Cover a cabinet's front, which leans back 9 degrees, round a door that shakes. From the bowl's axis, u runs right and v up the slope; w is the distance out from the steel face plate.

Door and plate float on rubber. Stay 4 mm off the plate and 3 mm off the door. Door and hinge blocks lie within (−164, −213), (47, −213), (159, −101), (159, 89), (85, 162), (−164, 162), corner radius 13. The door spans w 4 to 16, turns about u −152.5, w 10, and must open 140 degrees.

Floating buttons, 30 mm across, stand at (148, −162) and (148, −214), up to w 13. Fixed bars end at w 4, with M5 threads at u −200 and 156, v −248 and 199. Side walls fill u −227 to −215 and 171 to 183, up to w 10. At w 16, the level tray top lies at v −262.5 and the fascia at v 217.4.

Splashes; 200 yearly.

The panel is fixed and the door floats, so the gaps come first. I rout it from 12 mm polypropylene plate. Resting on the bars, it fills w 4 to 16 and ends flush with the door.

The six-sided opening follows the outline of door and hinge blocks with 3 mm all round. Its front edge has a 4 mm chamfer, which the door needs: a sharp edge would stop it at 2 × atan(14.5 / 6) = 135 degrees, and the chamfer allows 2 × atan(18.5 / 6) = 144.

Wells of 39 mm leave 4.5 mm round each button, and a 3 mm chamfer opens them to the finger.

Behind, the panel is rebated to 385 mm and fits between the side walls. The front 6 mm runs on to 410 mm and hides their edges.

The lower edge is at v −260. As the panel leans, its rear corner hangs 12 × sin 9° = 1.9 mm lower, which still clears the tray by 0.6 mm.

Four screw holes have wells 14 mm across.

The model, in CadQuery:

```python
"""Front panel. About the bowl's axis, its rear face on z = 0."""

import cadquery as cq

CLEAR = {3: 3.4, 4: 4.5, 5: 5.5, 6: 6.6, 8: 9}
PLUG_D = 14
WIDTH = 410
HALF = WIDTH / 2
WALL = 12
INNER = HALF - WALL
SEAM = 0.5
FRONT_T = 12
FRONT_LIP = 6
BOWL_Y = 22
FRONT_V = (-260, 217)
OPENING = [(-167, -216), (48, -216), (162, -102), (162, 90), (86, 165), (-167, 165)]
OPENING_R, OPENING_CHAMFER = 16, 4
STOP_AT, START_AT = (148, -162), (148, -214)
WELL_D, WELL_CHAMFER = 39, 3
FRONT_SCREW_Y, FRONT_SCREW_V, FRONT_WELL = 178, (-248, 199), 3.5
FRONT_SCREWS = [(s * FRONT_SCREW_Y - BOWL_Y, v) for v in FRONT_SCREW_V for s in (-1, 1)]

height = FRONT_V[1] - FRONT_V[0]
middle = (-BOWL_Y, sum(FRONT_V) / 2)

# The body fits between the walls; the lip covers their edges
body = cq.Workplane("XY").center(*middle).rect(2 * (INNER - SEAM), height).extrude(FRONT_T)
lip = (
    cq.Workplane("XY")
    .workplane(offset=FRONT_T - FRONT_LIP)
    .center(*middle)
    .rect(WIDTH, height)
    .extrude(FRONT_LIP)
)

outline = cq.Sketch().polygon([*OPENING, OPENING[0]]).vertices().fillet(OPENING_R)
opening = cq.Workplane("XY").placeSketch(outline).extrude(FRONT_T)

# Only the opening's upper edges have their centres inside this box
opening_rim = cq.selectors.BoxSelector(
    (-168, -217, FRONT_T - 1), (163, 166, FRONT_T + 1)
)
panel = body.union(lip).cut(opening).edges(opening_rim).chamfer(OPENING_CHAMFER)

# Wells for the stop and start buttons
panel = (
    panel.faces(">Z")
    .workplane(origin=(0, 0, FRONT_T))
    .pushPoints([STOP_AT, START_AT])
    .cskHole(WELL_D, WELL_D + 2 * WELL_CHAMFER, 90)
)

# Screw holes, with wells for the caps in the upper face
panel = (
    panel.faces(">Z")
    .workplane(origin=(0, 0, FRONT_T))
    .pushPoints(FRONT_SCREWS)
    .cboreHole(CLEAR[5], PLUG_D, FRONT_WELL)
)

result = panel
```
